A valve's disc and stem rise together under air pressure, and this part ends their travel. Datum: the disc's top face, on the stem's axis.

- The stem's foot is 21.07 mm in diameter up to 26.5 mm; above 28 mm the stem is 19.96 mm. The part is fitted from the stem's top and must stay put.
- A weld bead, 4 mm high and 4 mm wide, runs round the stem on the datum face.
- The fixed stop face is the end of a 36 mm round, flat from 24 to 35 mm in diameter, 82.5 mm above the datum when the valve is shut. Travel must end at 38 mm.
- The disc's flat top is 60 mm across. A spring of 62 mm inside diameter surrounds it.
- The stop force is up to 4 kN, one million times.
- Air, 80 °C. Yearly need: 1,500.

The length follows from the travel: 82.5 - 38 = 44.5 mm. The part is a plain sleeve in air under compression, so I turn it from 6061 aluminium, which is light and quick to cut.

A 21 mm bore gives 0.07 mm of interference on the foot over about 20 mm, and it passes freely over the thinner stem above. This press fit grips with about 88 MPa. Over 1,350 mm² and at a friction of 0.1 it holds some 12 kN, so the stop force passes through it from the sleeve into the stem's foot. Should the fit ever slip, the disc takes the whole force, because the sleeve's lower end stands on it.

That end is opened to 32 mm for a height of 5.5 mm, which clears the weld bead by about 1.5 mm each way. It leaves the smallest bearing area: from 32 to 35 mm inside the edge chamfer, 158 mm². At 4 kN that is 25 MPa, low for this alloy. The outside is 36 mm, to match the stop face, and leaves 13 mm to the spring.

The model, in CadQuery:

```python
"""Stop sleeve."""

import cadquery as cq

STROKE = 38
EDGE = 0.5  # chamfer on machined edges
FLOOR_Z = 44
SEAT_H = 10
TOP_Z = 201
TOP_T = 11
SEAT_Z = FLOOR_Z + SEAT_H
DISC_RIM_T = 6
LIP_T = 1
LIP_GAP = 1.5
DISC_T = DISC_RIM_T + LIP_GAP + LIP_T
SPRING_BOSS_H = 5
BELLOWS_Z = SEAT_Z + DISC_T
BONNET_Z = TOP_Z + TOP_T
GUIDE_D = 36
GUIDE_L = 62
GUIDE_Z = BONNET_Z - GUIDE_L
SLEEVE_Z = BELLOWS_Z + SPRING_BOSS_H
SLEEVE_L = GUIDE_Z - STROKE - SLEEVE_Z
FOOT_D = 21
BEAD_ROOM_D, BEAD_ROOM_H = 32, 5.5  # in the stop sleeve, for the stem's 4 mm fillet weld

bead_room = cq.Workplane("XY").circle(BEAD_ROOM_D / 2).extrude(BEAD_ROOM_H)

# the edges of the bore and of the outside are chamfered, those of the bead room stay sharp
sleeve = (
    cq.Workplane("XY")
    .circle(GUIDE_D / 2)
    .circle(FOOT_D / 2)
    .extrude(SLEEVE_L)
    .cut(bead_room)
    .edges(cq.selectors.RadiusNthSelector(0) + cq.selectors.RadiusNthSelector(-1))
    .chamfer(EDGE)
)

result = sleeve
```
